A drone's camera unit hangs from the lid of its control box, and the user slides it on and off by hand. Design that lid; 50 a year.

Datum: centre of the box's rim, z up, sliding in toward +y. The box is 64 (x) by 60 mm with 5 mm corner chamfers, and has 1.8 mm screw holes at (±27, ±25). A slip ring 12.4 mm across rises 7 mm above the rim on the axis. Its leads need 3 mm over it and 7 mm toward +y.

The receiver's groove is a dovetail, 30 mm wide at the foot, 38 at the roof and 8 high, plus 0.3 mm play all round. It runs from y -28 to a closed end at y 20. Its roof has a rib 3 wide and 1.8 deep at x -11, and a catch slot 15.6 mm wide from y -23.3 to -17.2. An M3 x 18 lock screw enters from x 29 at y 0, at half the groove's height. The plate that carries the receiver reaches forward to y -42, 1.7 mm above the groove's roof.

A touchdown pulls with 55 N.

The lid needs a dovetail, a spring catch and a hollow for the slip ring. Printing PA12 makes them as one piece, and the nylon is springy enough for the catch.

On a 3 mm plate stands a dovetail 40 mm long, with its leading end tapered by 2 mm so that it finds the groove. A slot for the rib lets the camera go in one way only.

The hollow runs 10 mm up from below, which gives the slip ring its 3 mm, and leaves 1 mm of dovetail over it. It is stretched 7 mm toward +y for the leads.

The catch is a tongue 14 mm wide and 2.2 thick, free for 41 mm. Its barb rises into the receiver's slot. The tip stands 22 mm ahead of the receiver and 8 mm ahead of the plate over it, where a thumb can press it. A small rib 21 mm from the root stops the tongue there after 4 mm, when the tip is about 12 mm down, so that it isn't overbent.

A 4 mm side hole takes a threaded insert for the lock screw. Four counterbored holes fix the lid.

CAD program (build123d, mm):

```python
"""Box lid."""

from build123d import *

GSHAFT_L = 16.5
SLIP_RING = (12.4, 23)
SLIP_Z = GSHAFT_L + 0.5
SLIP_ROOM, SLIP_WAY = 3, 7  # the room in the lid over its rear face, and how far that runs aside for the leads
YAW_Z = 81
BOX = (64, 60, 17)
BOX_Z = 97
BOX_CORNER = 5
LID_T = 3
BOX_POSTS = (54, 50)
LID_Z = BOX_Z + BOX[2]
DOVETAIL = (30, 38, 8, 40)
RELEASE = (58, 56, 10)
SLIDE_PLAY = 0.3
SLIDE_LEAD = 3.5
NOSE_TAPER = 2
KEY_X = -11
KEY = (3, 1.8)
CATCH, CATCH_GAP, CATCH_ROOT, CATCH_AT, CATCH_TIP, CATCH_BARB = (14, 2.2), 0.8, -9, -23, -50, (4.5, 1.9)  # a sprung tongue on the lid, which the thumb presses down with 8 N
CATCH_STOP = (3, 1.8)  # a rib on the lid ends its travel
FROM_TOP = (Align.CENTER, Align.CENTER, Align.MAX)


def grid(w, h, x=0, y=0):
    """The four corners of a hole pattern."""
    return [(x + sx * w / 2, y + sy * h / 2) for sx, sy in ((1, 1), (-1, 1), (-1, -1), (1, -1))]


def polygon(points, plane=Plane.XY, inset=0):
    with BuildSketch(plane) as sketch:
        with BuildLine():
            Polyline(*points, close=True)
        make_face()
        if inset:
            offset(amount=-inset, kind=Kind.INTERSECTION)
    return sketch.sketch


def dovetail(y, play=0, wider=0, lower=0):
    """The slide's section at y."""
    foot, head, high, _ = DOVETAIL
    top = head / 2 - (head - foot) / 2 * lower / high + wider
    return polygon([(-foot / 2 - wider, 0), (foot / 2 + wider, 0), (top, high - lower), (-top, high - lower)], Plane.XZ.offset(-y), -play)


LOCK_SCREW = Pos(RELEASE[0] / 2, 0, (DOVETAIL[2] + SLIDE_PLAY) / 2) * Rot(0, 90, 0)


def box_plan(inset=0):
    with BuildSketch() as plan:
        Rectangle(*BOX[:2])
        chamfer(plan.vertices(), BOX_CORNER)
        if inset:
            offset(amount=-inset, kind=Kind.INTERSECTION)
    return plan.sketch


INSERT_X, SLIP_TOP = DOVETAIL[0] / 2, YAW_Z + SLIP_Z + SLIP_RING[1]

with BuildPart() as lid:
    extrude(box_plan(), amount=LID_T)
    nose, top, lift = DOVETAIL[3] / 2, LID_T + DOVETAIL[2], Pos(0, 0, LID_T)
    loft([s.moved(lift) for s in (dovetail(-nose), dovetail(nose - SLIDE_LEAD), dovetail(nose, 0, -NOSE_TAPER, NOSE_TAPER))], ruled=True)
    with Locations((KEY_X, 0, top)):
        Box(KEY[0] + 2 * SLIDE_PLAY, DOVETAIL[3], KEY[1], align=FROM_TOP, mode=Mode.SUBTRACT)
    with Locations((0, CATCH_ROOT, top)):
        Box(CATCH[0] + 2 * CATCH_GAP, nose, DOVETAIL[2] - 2, align=(Align.CENTER, Align.MAX, Align.MAX), mode=Mode.SUBTRACT)
    tongue = [(CATCH_ROOT, top - CATCH[1]), (CATCH_ROOT, top), (CATCH_AT + CATCH_BARB[0], top), (CATCH_AT + 0.8, top + CATCH_BARB[1]), (CATCH_AT, top + CATCH_BARB[1]), (CATCH_AT, top),
              (CATCH_TIP + 2, top), (CATCH_TIP + 1.4, top + 1), (CATCH_TIP, top + 1), (CATCH_TIP, top - CATCH[1])]
    extrude(polygon(tongue, Plane.YZ), amount=CATCH[0] / 2, both=True)
    with Locations((0, -BOX[1] / 2, LID_T)):
        Box(CATCH[0], *CATCH_STOP, align=(Align.CENTER, Align.MIN, Align.MIN))
    with BuildSketch():
        with Locations((0, SLIP_WAY / 2)):
            SlotCenterToCenter(SLIP_WAY, SLIP_RING[0] + 1, rotation=90)
    extrude(amount=SLIP_TOP + SLIP_ROOM - LID_Z, mode=Mode.SUBTRACT)
    with Locations([(x, y, LID_T) for x, y in grid(*BOX_POSTS)]):
        CounterBoreHole(1.25, 2.3, 1.8)
    with Locations(Pos(0, 0, LID_T) * LOCK_SCREW):
        Cylinder(2, 2 * (RELEASE[0] / 2 - INSERT_X + 6), mode=Mode.SUBTRACT)

result = lid.part
```
